- Inner face of a serving robot's rear column, towards the trays.
- Datum: robot axis and floor; y to the back. The face lies at y 212.
- Two uprights: x ±22 to ±62, y 218 to 238.
- Tray beams, 40 × 9 mm, pass through to them at x ±42, 488.5, 703.5 and 918.5 mm up. Foam rings go round them, and no spill may pass there. A plate behind the uprights offers a screw at x 0 on each level.
- Outer cover: inner radius 252 mm, a cylinder up to 993 mm and a sphere above, 230 mm wide, arched top at 1,065 mm. Its bosses: x ±95 at 341, 609, 745, 881 and 999 mm, ending at y 221; x 0 at 1,052 mm, ending at y 233. Screws come from the tray side.
- Light sockets, 10 × 8 mm: x ±72 at 477, 692 and 907 mm.
- Tray sensor: 91.4 × 13.4 mm, at 899 mm, standing forward of the face. Two screws at x ±51 hold it from behind.
- Foot: a shelf at 286 mm. On it, behind the face, a dam stands from y 215.4 and rises to 303 mm; its ends cross the side edges at radius 246 mm. Spills must stay out.
- No moving mould cores. 1,500 a year.

Beams, sockets, sensor and screws all cross this face from front to back, so one plain mould opening that way can form every hole. ABS with a 3 mm wall is injection moulded as a shallow arched trough, with sides that run back to just under the cover.

Each beam passes a 41 × 10 mm slot with a wide mouth, as it is pushed in blind. Behind the slot a collar reaches to 1.4 mm short of the upright. A 2 mm foam ring on its end grips the beam, and above and below it is squeezed into that gap. The upright is no wider than the beam, so at the beam's sides nothing backs the ring: it grips by only 0.2 mm, less than the slot's 0.5 mm of play, and alone it lets a spill creep in. A bead of neutral silicone therefore fills the slot's mouth all round, laid once the beam is bolted up and before the tray gets in the way. The mouth is 1.2 mm wide at the face but narrows to the slot within 0.7 mm, so the bead is pressed on into the slot and then wiped flush. Under the two top beams the sensor's pod leaves a cleft only 2 to 5 mm high and 9 mm deep, so there a needle nozzle lays the bead and a thin spatula wipes it. To take out a beam or the liner, one cuts the bead, and lays a new one afterwards.

Eleven deep cups take the cover's screws, with their heads sunk below the face. Three more bosses, on the middle line, reach back between the uprights to the plates' screws and hold the liner to the frame.

The sensor needs room ahead of the face, so a pod 120 × 30 mm stands out by 9 mm, with leaning sides that release from the mould and wipe clean.

CAD program (CadQuery, mm):

```python
"""Rear liner."""

import math
import cadquery as cq

BODY_R = 255
CROWN_Z = 993  # centre of the sphere
WALL = 3
SEAM = 0.3
INNER_R = BODY_R - WALL
LINER_R = INNER_R - SEAM  # what lies just under a skin
DRAFT = 0.6  # bosses, ribs and cut edges
SHUT = 3  # lean of the edges along which a mould's halves slide shut
BLEND = WALL / 2  # radius in the corners between walls
LEDGE_Z = 286
DAM_Z, DAM_R = 303, 246  # top of the dam behind the liner, and the radius at which its ends cross the liner's side edges
REAR_HALF = 115
REAR_FACE = 212
REAR_TOP = 1065
REAR_ARCH = (200, 48)  # crown and corner radii
REAR_SCREWS = [(s * 95, z) for z in (341, 609, 745, 881, 999) for s in (-1, 1)] + [(0, 1052)]
POD_Z, SENSOR_Z = 897, 899
SENSOR_POD = (120, 30, 9)
TRAY_Z = (484, 699, 914)  # undersides
PILOT, SCREW_PASS, BOSS_D = 2.3, 3.3, 6.2  # for 2.9 tapping screws
BOSS_L = 12
PILOT_MOST = 24  # deep, for the stiffness of the core pin
CUP_D, CUP_FLOOR = 7, 2.2
SENSOR_WINDOW, SENSOR_SCREWS = (92, 14), 102
UPRIGHT = (40, 20)  # 20 x 40 profile, slot 5
UPRIGHT_X = 42
UPRIGHT_Y = 228
UPRIGHT_IN, UPRIGHT_OUT = UPRIGHT_Y - UPRIGHT[1] / 2, UPRIGHT_Y + UPRIGHT[1] / 2
BEAM = (40, 9)
SEAL_GAP = 1.4
LIGHT_LEAD_X, LIGHT_DROP = 72, 7  # of the socket in the rear liner for each light of a tray
LIGHT_SOCKET = (10, 8, 9)
SIDES = (-1, 1)
FORE = (0, -1, 0)


def tan(degrees):
    return math.tan(math.radians(degrees))


def across(y, z=0):
    """The plane at y, with x and z as its axes; its normal points to the front."""
    return cq.Workplane("XZ", origin=(0, y, z))


def skin_depth(x, z, r=INNER_R):
    """How far the capsule of radius r stands from the plane y = 0."""
    return math.sqrt(r * r - x * x - max(z - CROWN_Z, 0) ** 2)


def peg(at, d, length, draft=0):
    """A round body that starts d across at a point and widens by its draft towards the front."""
    at, way = cq.Vector(*at), cq.Vector(*FORE)
    if draft:
        return cq.Workplane(obj=cq.Solid.makeCone(d / 2, d / 2 + length * tan(draft), length, at, way))
    return cq.Workplane(obj=cq.Solid.makeCylinder(d / 2, length, at, way))


def rounded(width, height, radius):
    return cq.Sketch().rect(width, height).vertices().fillet(radius)


def capsule(r):
    return (
        cq.Workplane("XZ")
        .lineTo(r, 0)
        .lineTo(r, CROWN_Z)
        .tangentArcPoint((0, CROWN_Z + r), relative=False)
        .close()
        .revolve(360, (0, 0), (0, 1))
    )


def boss(tip, length):
    """A screw boss from its tip to the middle of the wall behind it."""
    return peg(tip, BOSS_D, length, DRAFT)


def pilot(tip, length):
    return peg(tip, PILOT, length, -DRAFT)


def cup(seat, length):
    """The outside of a screw's cup, from the face that it seats with towards its mouth."""
    return peg(seat, CUP_D + 2 * CUP_FLOOR, length, 1)


def cup_room(seat, length):
    """The room for the screw's head and shank in that cup."""
    x, y, z = seat
    return peg((x, y - CUP_FLOOR, z), CUP_D, length, 1).union(peg(seat, SCREW_PASS, CUP_FLOOR + 1))


def dam_room():
    """Notches the edges of a liner where they cross the ends of its dam."""
    near, far, low, high = DAM_R - SEAM, BODY_R + 10, LEDGE_Z - 10, DAM_Z + SEAM
    lean = (far - near) * tan(2 * SHUT)
    return (
        cq.Workplane("XZ")
        .polyline([(near, low), (far, low - lean), (far, high + lean), (near, high)])
        .close()
        .revolve(360, (0, 0), (0, 1))
    )


def arch(grow, low):
    """Front view of the rear column."""
    crown, corner = REAR_ARCH
    half = REAR_HALF + grow
    shoulder = REAR_TOP - crown + math.sqrt((crown + grow) ** 2 - half**2)
    return (
        cq.Sketch()
        .segment((-half, shoulder), (-half, low))
        .segment((-half, low), (half, low))
        .segment((half, low), (half, shoulder))
        .arc((half, shoulder), (0, REAR_TOP + grow), (-half, shoulder))
        .assemble()
        .vertices(">Y")
        .fillet(corner + grow)
    )


def rear_body(inset=0):
    above_ledge = (
        cq.Workplane()
        .box(400, 300, 2 * CROWN_Z, centered=(True, False, False))
        .translate((0, 0, LEDGE_Z + SEAM - inset))
    )
    return (
        across(BODY_R)
        .placeSketch(arch(0.7 - inset, LEDGE_Z - 40))
        .extrude(BODY_R - REAR_FACE - inset, taper=1.5)
        .faces("<Y")
        .edges()
        .fillet(11 - inset)
        .intersect(above_ledge)
    )


def sensor_pod(inset=0):
    width, height, rise = SENSOR_POD
    return (
        across(REAR_FACE + 1 + inset, POD_Z)
        .placeSketch(rounded(width - 1.4 * inset, height - 1.4 * inset, 11 - 0.7 * inset))
        .extrude(rise + 1, taper=18)
        .faces("<Y")
        .edges()
        .fillet(3.5 - inset)
    )


SEAL_Y = UPRIGHT_IN - SEAL_GAP
LIGHT_SEATS = [(s * LIGHT_LEAD_X, z - LIGHT_DROP) for z in TRAY_Z for s in SIDES]
SENSOR_SEATS = [(s * SENSOR_SCREWS / 2, REAR_FACE + 1, SENSOR_Z) for s in SIDES]

# where a liner's cups meet the bosses of its skin
seats = [(x, round(skin_depth(x, z)) - BOSS_L, z) for x, z in REAR_SCREWS]

# the heights of the tray beams' middles
levels = [z + BEAM[1] / 2 for z in TRAY_Z]
beams = [(z, s * UPRIGHT_X) for z in levels for s in SIDES]
ties = [(0, UPRIGHT_OUT, z) for z in levels]

# the shell, rounded where the sensor pod meets the face
pod_foot = cq.selectors.BoxSelector(
    (-SENSOR_POD[0] / 2 - 2, REAR_FACE - 0.1, POD_Z - SENSOR_POD[1] / 2 - 2),
    (SENSOR_POD[0] / 2 + 2, REAR_FACE + 0.1, POD_Z + SENSOR_POD[1] / 2 + 2),
)
liner = (
    rear_body()
    .union(sensor_pod())
    .edges(pod_foot)
    .fillet(BLEND)
    .intersect(capsule(LINER_R))
    .cut(rear_body(WALL))
    .cut(sensor_pod(WALL))
)

# screw cups
cup_limit = rear_body(1)
for p in seats:
    liner = liner.union(cup(p, 3 * BOSS_L).intersect(cup_limit))

# collars behind a liner round the tray beams, and the bosses for the tie plates
collars = (
    cq.Workplane("ZX", origin=(0, REAR_FACE + 1, 0))
    .pushPoints(beams)
    .placeSketch(rounded(BEAM[1] + 5, BEAM[0] + 5, 2))
    .extrude(SEAL_Y - REAR_FACE - 1, taper=DRAFT)
)
liner = liner.union(collars)
for p in ties:
    liner = liner.union(boss(p, UPRIGHT_OUT - REAR_FACE - 1))

# sensor bosses
for p in SENSOR_SEATS:
    liner = liner.union(boss(p, SENSOR_POD[2] - 1))
for p in SENSOR_SEATS:
    liner = liner.cut(pilot(p, SENSOR_POD[2] - 0.5))

for p in seats:
    liner = liner.cut(cup_room(p, 3 * BOSS_L))

# beam slots, each with a lead-in at its mouth, which a bead of silicone fills once the beam is bolted up
mouths = cq.Workplane("ZX", origin=(0, REAR_FACE - 0.5, 0)).pushPoints(beams)
slots = mouths.placeSketch(rounded(BEAM[1] + 1, BEAM[0] + 1, 0.5)).extrude(
    UPRIGHT_IN - REAR_FACE + 1, combine=False, taper=DRAFT
)
lead_ins = mouths.placeSketch(rounded(BEAM[1] + 3.4, BEAM[0] + 3.4, 1.7)).extrude(1.4, combine=False, taper=45)
liner = liner.cut(slots).cut(lead_ins)

for p in ties:
    liner = liner.cut(pilot(p, min(UPRIGHT_OUT - REAR_FACE - 2 * WALL, PILOT_MOST)))

window = across(REAR_FACE - 4, SENSOR_Z).placeSketch(rounded(*SENSOR_WINDOW, 6)).extrude(SENSOR_POD[2])
light_cutouts = (
    across(REAR_FACE + WALL + 1)
    .pushPoints(LIGHT_SEATS)
    .placeSketch(rounded(LIGHT_SOCKET[0] + 0.2, LIGHT_SOCKET[1] + 0.2, 0.3))
    .extrude(WALL + 2)
)
liner = liner.cut(window).cut(dam_room()).cut(light_cutouts)

result = liner
```
